The moving piece of a check valve for hot acids, up to 100 °C. It must close on its seat, guide itself, keep its spring in line and limit its own lift to 5 mm.

Datum: the wide edge of the seat, + in the direction of lift.
- Seat: 45° cone, 18 mm narrowing to 16 mm, then a 16 mm bore.
- Chamber: 27 mm bore, closed at +38 by a flat wall with a central hole, 16 or 18 mm at its mouth.
- Spring: 21 mm outside, 32 mm long when the valve is shut, between you and that wall.
- Flow: about 0.33 L/s has to pass you, through at least 100 mm².

Back pressure reaches 0.4 MPa, and the valve works about 50 times a minute without a break. It may touch nothing but liquid and fluoropolymer, and must be virgin fluoropolymer itself. 600 a year.

I turn the poppet from PTFE and mill four flutes along it, which leaves a cone with four wings.

The cone is 45°, from 12 to 20 mm, and meets the seat at 18 mm. Back pressure presses it down with 18² x π/4 x 0.4 = 102 N. Over the seat's 53 mm² that is 1.9 MPa.

The wings run at 26.7 mm in the 27 mm bore and keep the cone square to its seat. They end at +33, so they strike the far wall after exactly 5 mm. No separate stop is needed.

Inside them a 21.6 mm cup holds the spring. Its floor at +6 leaves the 32 mm asked, and a solid head behind the cone.

The flutes are cut with a 9.525 mm cutter, swung through 32°, down to just outside the 20 mm head. They open most of the ring round it to the flow and leave wings, 2.55 mm thick round the cup.

The model, in FreeCAD:

```python
"""Poppet. A cone with four wings, which guide it, cage the spring and limit the lift."""

import math

import FreeCAD as App
import Part
from FreeCAD import Vector

CASE_BORE = 27
VALVE_ROOM = 38
SEAT_D = 18
LIFT = 5
POPPET_D, POPPET_T, POPPET_CUP, FLUTE_W, FLUTE_ANGLE = 20, 6, 21.6, 9.525, 32
POPPET_L, FLUTE_R = VALVE_ROOM - LIFT, (POPPET_D + FLUTE_W) / 2 + 0.1
POPPET_OUTSIDE = [(SEAT_D - 6, -3), (POPPET_D, 1), (POPPET_D, 3), (CASE_BORE - 0.3, 3), (CASE_BORE - 0.3, POPPET_L)]
UP = Vector(0, 0, 1)


def turned(outside, inside=None):
    """Revolves what lies between two outlines."""
    inside = inside or [(0, outside[0][1]), (0, outside[-1][1])]
    points = [Vector(d / 2, 0, z) for d, z in outside + inside[::-1]]
    half = Part.Face(Part.makePolygon(points + points[:1]))
    return half.revolve(Vector(0, 0, 0), UP, 360)


def disc(d, z0, z1):
    return Part.makeCylinder(d / 2, z1 - z0, Vector(0, 0, z0))


def slot_arc(r, angle, width):
    a = math.radians(angle / 2)
    c, s = math.cos(a), math.sin(a)
    r0, r1 = r - width / 2, r + width / 2
    in_low, in_high = Vector(r0 * c, -r0 * s, 0), Vector(r0 * c, r0 * s, 0)
    out_low, out_high = Vector(r1 * c, -r1 * s, 0), Vector(r1 * c, r1 * s, 0)
    tip_x, tip_y = r * c - width / 2 * s, r * s + width / 2 * c
    arcs = [
        Part.Arc(in_low, Vector(r0, 0, 0), in_high),
        Part.Arc(in_high, Vector(tip_x, tip_y, 0), out_high),
        Part.Arc(out_high, Vector(r1, 0, 0), out_low),
        Part.Arc(out_low, Vector(tip_x, -tip_y, 0), in_low),
    ]
    return Part.Face(Part.Wire([arc.toShape() for arc in arcs]))


poppet = turned(POPPET_OUTSIDE)
poppet = poppet.cut(disc(POPPET_CUP, POPPET_T, POPPET_L))
flute = slot_arc(FLUTE_R, FLUTE_ANGLE, FLUTE_W).extrude(UP * POPPET_L)
poppet = poppet.cut([flute.rotated(Vector(0, 0, 0), UP, 90 * i) for i in range(4)])

result = poppet.removeSplitter()
Part.show(result)
```
